This part carries a slewing robot arm on a steel floor plate. Datum: the slewing axis at the plate's top, x forward, z up.

- Plate: M20 threads at (±252, ±210) and (±210, ±252); 16 mm dowels at (±256, −256).
- Slewing reducer: body 284 mm, 350 mm flange resting at z 215, eight M16 on a 318 circle. Allow 10 kN m of overturning and 3.9 kN m of torque.
- The turret's disc turns above z 281. Its stop lug sweeps radius 213 to 259, down to z 250.
- The lug hits a replaceable 44.45 mm square post at (0, 236), held from z 45 to 150 by M12 screws at z 65 and 115, and changed from outside. It bends at 5.2 kN m, up to 40° either way, and must then be backed.
- Two M12 × 1 switches at radius 197, ±174°, within a hand's reach.
- A 6 mm gauge pin between turret and base at (283, −32.6) zeroes the slewing axis.
- Connection box: plane x = −288, four M8, 140 × 150, centred at z 160; 80 mm lead hole at z 115, M6 earth screw at z 185.

Indoors, dusty; 40 a year.

The base needs stiffness, a hollow middle and many bosses, so it is cast iron, sand-cast foot upward round a core. Patterns suit 40 a year.

A drum with 12 mm walls joins a 600 mm square foot, 25 mm thick, to a deck that is 24 mm thick under the reducer, whose M16 threads go right through, and 16 mm from there to the drum. Where the drum is closed, 10 kN m gives only about 10,000,000 / (π × 273² × 12) = 3.6 MPa; the wall is there for stiffness and sound casting.

The stop post stands in a slot in a 100 mm wide pillar inside the drum. Above the slot a niche flares at 40° to each side, so a bent post comes to rest on its flank. The niche is open outward, and the post leaves that way.

A 140 × 110 mm hand hole, 45° from the post toward the rear, reaches switches and leads. One dowel hole is round. The other is a slot, so it only sets the angle and the two can't fight.

The model, in CadQuery:

```python
"""Base."""

import math
import cadquery as cq

SLIP = 0.02  # on the width of a dowel's slot
LEAD_IN = 0.5
STOCK, RIDGE = 3, 5  # on the machined faces of castings, and where the parting crosses them
CAST_BREAK = 1  # what facing leaves of a chamfer that is cast on a rim
DRAFT = 1.2
SLOPE = math.tan(math.radians(DRAFT))
PRINT = 40  # length of a core print
DRILL_POINT, TWIST_POINT = 140, 118  # of carbide drills, and of the twist drills that follow a jig
PITCH = {3: 0.5, 4: 0.7, 5: 0.8, 6: 1, 8: 1.25, 10: 1.5, 12: 1.75, 16: 2, 20: 2.5, 24: 3}  # ISO 261
CLEARANCE = {3: 3.4, 4: 4.5, 5: 5.5, 6: 6.6, 8: 9, 10: 11, 12: 13.5, 16: 17.5, 20: 22}  # ISO 273
COUNTERBORE = {4: 8, 5: 10, 6: 11, 8: 15, 10: 18, 12: 20, 16: 26, 20: 33}  # DIN 974
GAUGE_PIN = 6  # each axis is zeroed by a pin, or a gauge with two, in a pair of reamed holes on the two sides of its joint
SLOT_TRAVEL = 2  # of a dowel along its slot

REDUCER_BODY, REDUCER_FLANGE, REDUCER_FLANGE_TO = 284, 350, 65
REDUCER_CASE_RING = (318, 16, 8)  # circle, thread, count
BASE_FOOT, BASE_FOOT_CORNER, BASE_FOOT_HEIGHT = 600, 90, 25
DRUM_D, BASE_HEIGHT, BASE_WALL, RIM_TOP = 570, 278, 12, 274  # the rim is faced, and clears the turret by 7
J1_FACE = 280  # the reducer's output
DECK_TOP, DECK = J1_FACE - REDUCER_FLANGE_TO, 24
BASE_RIB_ANGLE, BASE_RIB_WIDTH, BASE_RIB_REACH, BASE_RIB_PITCH = -11, 20, 298, 44
PAD_X, PAD_WIDTH, PAD_HEIGHT = -288, 190, 262
HARNESS_Z = 115
HARNESS_HOLE = 80
EARTH_Z = 185
BASE_BOLTS = [(i * x / 2, j * y / 2) for x, y in ((504, 420), (420, 504)) for i in (1, -1) for j in (1, -1)]
BASE_DOWELS = [(-256, -256, 0), (256, -256, 0)]  # the rear one locates the base, and the front one clocks it in a slot
J1_RANGE = 170
J1_STOP, J1_STOP_DEPTH, J1_STOP_BEND = cq.Vector(0, 236, 150), 105, 40
J1_STOP_BAR = 44.45
J1_STOP_SLOT = 44.6
J1_STOP_SCREWS, SLOT_FLOOR = [(-35, 0), (-85, 0)], J1_STOP.y - J1_STOP_BAR / 2
NICHE_BACK, NICHE_WALL, NICHE_FLARE = 208, 28, math.tan(math.radians(J1_STOP_BEND))  # it also drains the well round the reducer
J1_STOP_BOSS = 100  # the width of the pillar that holds the slot
DOG_RADIUS = 197
SWITCH_ANGLE = math.radians(J1_RANGE + 4)
LIMIT_SWITCHES = [(DOG_RADIUS * math.cos(SWITCH_ANGLE), j * DOG_RADIUS * math.sin(SWITCH_ANGLE)) for j in (-1, 1)]
SERVICE_TURN, SERVICE_Y, SERVICE_Z, SERVICE_PAD_WIDTH, SERVICE_PAD_HEIGHT = 45, 288, 105, 180, 180  # turned from the far side toward the rear
SERVICE_HOLE, BASE_COVER, BASE_COVER_PITCH = (140, 110, 25), (170, 140, 10), (150, 120)  # width, height, corner
BOX_Z = 160
BOX_HEIGHT = 220
BOX_BOLT_PITCH = (140, 150)


def rounded(outline):
    """A sketch from (u, v, corner radius) corners."""
    sketch = cq.Sketch().face(cq.Wire.makePolygon([cq.Vector(u, v) for u, v, _ in outline], close=True))
    for u, v, radius in outline:
        if radius:
            sketch = sketch.reset().vertices(cq.selectors.NearestToPointSelector((u, v, 0))).fillet(radius)
    return sketch.reset()


def rounded_rect(length, width, corner, spots=((0, 0),)):
    return cq.Sketch().push(spots).rect(length, width).reset().vertices().fillet(corner)


def revolved(profile):
    """Revolves (diameter, height) corners about z."""
    return cq.Workplane("XZ").polyline([(d / 2, z) for d, z in profile]).close().revolve(360, (0, 0, 0), (0, 1, 0))


def soft_revolved(profile, radius=4):
    """The same for a casting: its corners are rounded as far as the lands beside them allow."""
    points, outline = [cq.Vector(d / 2, z) for d, z in profile], []
    for before, corner, after in zip(points[-1:] + points, points, points[1:] + points):
        a, b = corner - before, after - corner
        bend = a.getAngle(b)
        soft = corner.x > 0 and math.degrees(bend) > 20
        outline.append((corner.x, corner.y, min(radius, 0.45 * min(a.Length, b.Length) / math.tan(bend / 2)) if soft else 0))
    return cq.Workplane("XZ").placeSketch(rounded(outline)).revolve(360, (0, 0, 0), (0, 1, 0))


def blend(body, parts, radius):
    """Fillets the seam between the last feature and what was there."""
    known = cq.Compound.makeCompound([edge for part in parts for edge in part.edges().vals()])
    return (
        body.edges()
        .filter(lambda e: cq.Vertex.makeVertex(*e.positionAt(0.5).toTuple()).distance(known) > 0.001)
        .fillet(radius)
    )


def blended(body, feature, radius):
    """Adds a feature and blends it in."""
    return blend(body.union(feature), (body, feature), radius)


def drilled(spots, d, depth, mouth, deep, over=0, point=DRILL_POINT):
    """Like holes, down from the points of a workplane. Metal may stand by over above the spots."""
    tip = d / 2 / math.tan(math.radians(point / 2))
    shank = [(d, -depth), (d, -deep)] if depth > deep else [(d, -deep)]
    tool = revolved([(0, -depth - tip), *shank, (mouth, -deep), (mouth, over), (0, over)]).val()
    return spots.eachpoint(lambda place: tool.moved(place), True)


def tapped(spots, thread, depth, through=False, over=0, fine=0):
    pitch = fine or PITCH[thread]
    full = depth + 2 * pitch * through
    return drilled(spots, round(thread - pitch + 0.01, 1), full + 2 * pitch, thread, full, over)


def clearance(spots, thread, depth, sunk, over=0):
    return drilled(spots, CLEARANCE[thread], depth + 1, COUNTERBORE[thread], sunk, over)


def reamed(spots, d, depth):
    return drilled(spots, d - (0.2 if d <= 13 else 0.5), depth + 1, d, depth)


def gauge_hole(spots, depth=8):
    return drilled(spots, GAUGE_PIN - 0.2, depth, GAUGE_PIN, depth, over=2, point=TWIST_POINT)


def dowel_slot(at, d, depth):
    """It points along x to the pilot or round dowel hole that centres the piece: the dowel in it only clocks it."""
    length, width = d + SLOT_TRAVEL, d + SLIP
    slot = cq.Workplane("XY", origin=at).slot2D(length, width).extrude(depth)
    lead = cq.Workplane("XY", origin=at).slot2D(length + 2 * LEAD_IN, width + 2 * LEAD_IN).extrude(2 * LEAD_IN, taper=45)
    return slot.union(lead)


def milled(plane, at, length, width, corner, depth):
    """A milled slot or facing."""
    return cq.Workplane(plane, origin=at).placeSketch(rounded_rect(length, width, corner)).extrude(-depth)


def stop_niche():
    """Its flanks rise from the edges of the stop pin's slot, which is cast with its stock."""
    apex, top = J1_STOP.z - J1_STOP_SLOT / 2 / NICHE_FLARE, BASE_HEIGHT + 20
    half = (top - apex) * NICHE_FLARE
    back = cq.Plane((0, NICHE_BACK, J1_STOP.z), (1, 0, 0), (0, 1, SLOPE))
    niche = (
        cq.Workplane("XZ")
        .placeSketch(rounded([(0, apex, 16), (half, top, 8), (-half, top, 8)]))
        .extrude(-BASE_FOOT / 2)
        .cut(cq.Workplane(back).rect(BASE_FOOT, BASE_FOOT).extrude(-BASE_HEIGHT))
        .faces("<Y").edges().fillet(4)
    )
    slot = (
        cq.Workplane("YX", origin=(0, SLOT_FLOOR + STOCK + J1_STOP_BOSS / 2, J1_STOP.z))
        .placeSketch(rounded_rect(J1_STOP_BOSS, J1_STOP_SLOT - 2 * STOCK, 5))
        .extrude(J1_STOP_DEPTH + STOCK, taper=DRAFT)
    )
    mouth = (  # chamfers the slot's mouth
        cq.Workplane("YX", origin=(0, DRUM_D / 2 + 5, J1_STOP.z + 10))
        .polygon(4, J1_STOP_SLOT + 22)
        .extrude(J1_STOP_DEPTH + 10, taper=DRAFT)
    )
    return niche.union(slot).faces("<Z").edges().fillet(2).union(mouth)


def stop_boss():
    """A pillar inside the drum, which flares round the niche into the deck."""
    half, flare = J1_STOP_BOSS / 2, (DECK_TOP - J1_STOP.z) * NICHE_FLARE
    side = [(half, BASE_FOOT_HEIGHT / 2, 12), (half, J1_STOP.z, 20), (half + flare, DECK_TOP, 12)]
    return (
        cq.Workplane("XZ", origin=(0, NICHE_BACK - NICHE_WALL, 0))
        .placeSketch(rounded([(i * x, z, r) for i in (1, -1) for x, z, r in side[::i]]))
        .extrude(-J1_STOP_BOSS)
        .faces("<Y").edges().fillet(8)
    )


def service_pad():
    return (
        cq.Workplane("XY", origin=(0, SERVICE_Y - 32, 0))
        .placeSketch(rounded_rect(SERVICE_PAD_WIDTH, 80, 12))
        .extrude(SERVICE_PAD_HEIGHT, taper=DRAFT)
        .faces(">Z").edges().chamfer(RIDGE + CAST_BREAK)
        .rotate((0, 0, 0), (0, 0, 1), SERVICE_TURN)
    )


def base_skin():
    top = DRUM_D - 2 * SLOPE * BASE_HEIGHT
    foot = (
        cq.Workplane("XY", origin=(0, 0, -STOCK))
        .placeSketch(rounded_rect(BASE_FOOT, BASE_FOOT, BASE_FOOT_CORNER))
        .extrude(BASE_FOOT_HEIGHT + STOCK, taper=2 * DRAFT)
        .faces(">Z").edges().fillet(5)
    )
    drum = revolved([(0, 0), (DRUM_D, 0), (top, BASE_HEIGHT), (0, BASE_HEIGHT)])
    rib_spots = [(BASE_RIB_REACH - 30, j * BASE_RIB_PITCH / 2) for j in (-1, 1)]
    ribs = (
        cq.Workplane("XY")
        .placeSketch(rounded_rect(60, BASE_RIB_WIDTH + 8, 10, rib_spots))
        .extrude(BASE_HEIGHT - 2, taper=DRAFT)
        .rotate((0, 0, 0), (0, 0, 1), BASE_RIB_ANGLE)
    )
    pad = (
        cq.Workplane("XY", origin=(PAD_X + 32, 0, 0))
        .placeSketch(rounded_rect(80, PAD_WIDTH, 12))
        .extrude(PAD_HEIGHT, taper=DRAFT)
    )
    skin = blended(foot, drum, 6)
    skin = blended(skin, ribs, 2)
    skin = blended(skin, pad, 4)
    skin = blended(skin, service_pad(), 4)
    under = DECK_TOP - DECK
    well = top - 2 * BASE_WALL
    hollow = soft_revolved([
        (0, under - 10), (REDUCER_BODY - 8, under - 10), (REDUCER_BODY - 6, DECK_TOP + STOCK),
        (REDUCER_FLANGE + 4, DECK_TOP + STOCK), (REDUCER_FLANGE + 24, DECK_TOP - 8),
        (well - 24, DECK_TOP - 8), (well - 4, DECK_TOP + 2), (well, BASE_HEIGHT + 10), (0, BASE_HEIGHT + 10),
    ])
    return skin.cut(hollow).cut(stop_niche())


def base_core():
    inside, under = DRUM_D - 2 * BASE_WALL, DECK_TOP - DECK
    core = soft_revolved([(0, -PRINT), (inside - 4, -PRINT), (inside, -STOCK), (inside - 10, under - 12), (inside - 34, under), (0, under)])
    boss = stop_boss()
    return blend(core.cut(boss), (core, boss), 3)


deck = cq.Workplane("XY", origin=(0, 0, DECK_TOP))
BASE_CUTS = {
    "underside": cq.Workplane("XY").rect(BASE_FOOT + 10, BASE_FOOT + 10).extrude(-STOCK - 2),
    "dowel hole": reamed(cq.Workplane("YX", origin=BASE_DOWELS[0]), 16, 18),
    "dowel slot": dowel_slot(BASE_DOWELS[1], 16, 18),
    "rim": cq.Workplane("XY", origin=(0, 0, RIM_TOP)).circle(BASE_RIB_REACH).extrude(STOCK + 2),
    "reducer seat": deck.circle(REDUCER_FLANGE / 2 + 7).extrude(STOCK + 2),
    "reducer bore": revolved([
        (0, DECK_TOP - DECK - 2), (REDUCER_BODY, DECK_TOP - DECK - 2), (REDUCER_BODY, DECK_TOP - LEAD_IN),
        (REDUCER_BODY + 2 * LEAD_IN, DECK_TOP), (0, DECK_TOP),
    ]),
    "reducer threads": tapped(
        cq.Workplane("XY", origin=(0, 0, DECK_TOP)).polarArray(REDUCER_CASE_RING[0] / 2, 0, 360, REDUCER_CASE_RING[2]),
        REDUCER_CASE_RING[1], DECK, through=True,
    ),
    "switch threads": tapped(
        cq.Workplane("XY", origin=(0, 0, DECK_TOP - 8)).pushPoints(LIMIT_SWITCHES), 12, DECK - 8, through=True, over=1, fine=1
    ),
    "stop pin slot": milled(
        "ZX", (0, DRUM_D / 2 + 2, J1_STOP.z - J1_STOP_DEPTH / 2), J1_STOP_DEPTH + 22, J1_STOP_SLOT, 11, DRUM_D / 2 + 2 - SLOT_FLOOR
    ),
    "stop pin threads": tapped(cq.Workplane("ZX", origin=(0, SLOT_FLOOR, J1_STOP.z)).pushPoints(J1_STOP_SCREWS), 12, 24),
    "J1 gauge hole": gauge_hole(
        cq.Workplane("XY", origin=(0, 0, RIM_TOP)).transformed(rotate=(0, 0, BASE_RIB_ANGLE)).pushPoints([(284, BASE_RIB_PITCH / 2)])
    ),
    "bolt holes": clearance(
        cq.Workplane("XY", origin=(0, 0, BASE_FOOT_HEIGHT)).pushPoints(BASE_BOLTS), 20, BASE_FOOT_HEIGHT, sunk=9, over=4
    ),
    "box pad": milled("ZY", (PAD_X - 9, 0, BOX_Z), BOX_HEIGHT + 10, PAD_WIDTH + 10, 11, 9),
    "harness hole": cq.Workplane("ZY", origin=(PAD_X, 0, HARNESS_Z)).circle(HARNESS_HOLE / 2).extrude(-24),
    "box threads": tapped(
        cq.Workplane("ZY", origin=(PAD_X, 0, BOX_Z)).rarray(BOX_BOLT_PITCH[1], BOX_BOLT_PITCH[0], 2, 2), 8, 15
    ),
    "earth thread": tapped(cq.Workplane("ZY", origin=(PAD_X, 0, EARTH_Z)), 6, 11),
}
SERVICE_CUTS = {
    "cover pad": milled("ZX", (0, SERVICE_Y + 9, SERVICE_Z + 5), BASE_COVER[1] + 26, SERVICE_PAD_WIDTH + 10, 11, 9),
    "hand hole": milled("ZX", (0, SERVICE_Y, SERVICE_Z), SERVICE_HOLE[1], SERVICE_HOLE[0], SERVICE_HOLE[2], 34),
    "cover threads": tapped(
        cq.Workplane("ZX", origin=(0, SERVICE_Y, SERVICE_Z)).rarray(BASE_COVER_PITCH[1], BASE_COVER_PITCH[0], 2, 2), 6, 12
    ),
}

part = base_skin().cut(base_core())
for cut in BASE_CUTS.values():
    part = part.cut(cut)
for cut in SERVICE_CUTS.values():
    part = part.cut(cut.rotate((0, 0, 0), (0, 0, 1), SERVICE_TURN))

result = part
```
